- Housing over a small circuit board on a simulator's moving dome. Two a year.
- Datum: the middle of an upright mounting plate, x across, y up; depth counts away from it.
- The plate is 300 × 170 mm and 10 mm thick, tapped M5 at x ±141, y ±76.
- The board is 100 × 70 mm, in the middle, 6 mm off the plate. Its plugs and bent leads need about 40 mm of depth.
- Five 6 mm cables enter from below through M12 × 1.5 glands, whose bodies are 17 mm across. One 12 mm cable enters from the +x side through an M20 × 1.5 gland.
- The dome accelerates at about 1 g, and cables tug at the glands.
- Feet and tools may knock it. Clean indoor air.

Two a year pay for no casting tool, and a folded sheet box would be too thin to hold gland threads. I mill the cover from a block of aluminium. It weighs about 1.3 kg.

Its walls are 6 mm, which gives an M12 or M20 gland four turns of thread without a nut inside. The top is 4 mm. An outside depth of 52 mm leaves 48 mm of room over the plate for board, plugs and bent leads.

The five small glands sit 40 mm apart along the lower wall, so a spanner fits between them. The large one has the side wall to itself.

Four 14 mm square pillars stand in the corners, with 5.5 mm holes right through. Long M5 screws clamp the cover at the plate, and the pillars keep them from squeezing the walls. Inside corners have a 7 mm radius for a sturdy cutter. The finish is powder coat.

CAD program (CadQuery, mm):

```python
"""IO cover."""

import cadquery as cq

CLEAR = {3: 3.4, 4: 4.5, 5: 5.5, 6: 6.6, 8: 9, 10: 11, 12: 13.5, 16: 17.5, 20: 22, 24: 26}
IO_BOX = (300, 170, 52)
IO_GLANDS = range(-80, 81, 40)
IO_SCREWS = [(x, y) for x in (-141, 141) for y in (-76, 76)]
IO_SUPPLY_GLAND = (IO_BOX[0] / 2, 0, IO_BOX[2] / 2)


def make_io_cover():
    cover = (
        cq.Workplane("XY")
        .rect(*IO_BOX[:2])
        .extrude(IO_BOX[2])
        .edges("|Z")
        .fillet(9)
        .faces(">Z")
        .chamfer(1)
    )

    posts = (
        cq.Workplane("XY")
        .pushPoints(IO_SCREWS)
        .rect(14, 14)
        .extrude(IO_BOX[2] - 4)
        .edges("|Z")
        .fillet(1)
    )
    room = (
        cq.Workplane("XY")
        .rect(IO_BOX[0] - 12, IO_BOX[1] - 12)
        .extrude(IO_BOX[2] - 4)
        .cut(posts)
        .faces("<X or >X or <Y or >Y")
        .edges("|Z")
        .fillet(7)
    )

    screws = cq.Workplane("XY").pushPoints(IO_SCREWS).circle(CLEAR[5] / 2).extrude(IO_BOX[2])
    glands = (
        cq.Workplane("XZ", origin=(0, -IO_BOX[1] / 2, IO_BOX[2] / 2))
        .pushPoints([(x, 0) for x in IO_GLANDS])
        .circle(12 / 2)  # M12 x 1.5
        .extrude(-6)
    )
    supply_gland = (
        cq.Workplane("YZ", origin=IO_SUPPLY_GLAND)
        .circle(20 / 2)  # M20 x 1.5
        .extrude(-6)
    )
    return cover.cut(room).cut(screws).cut(glands).cut(supply_gland)


result = make_io_cover()
```
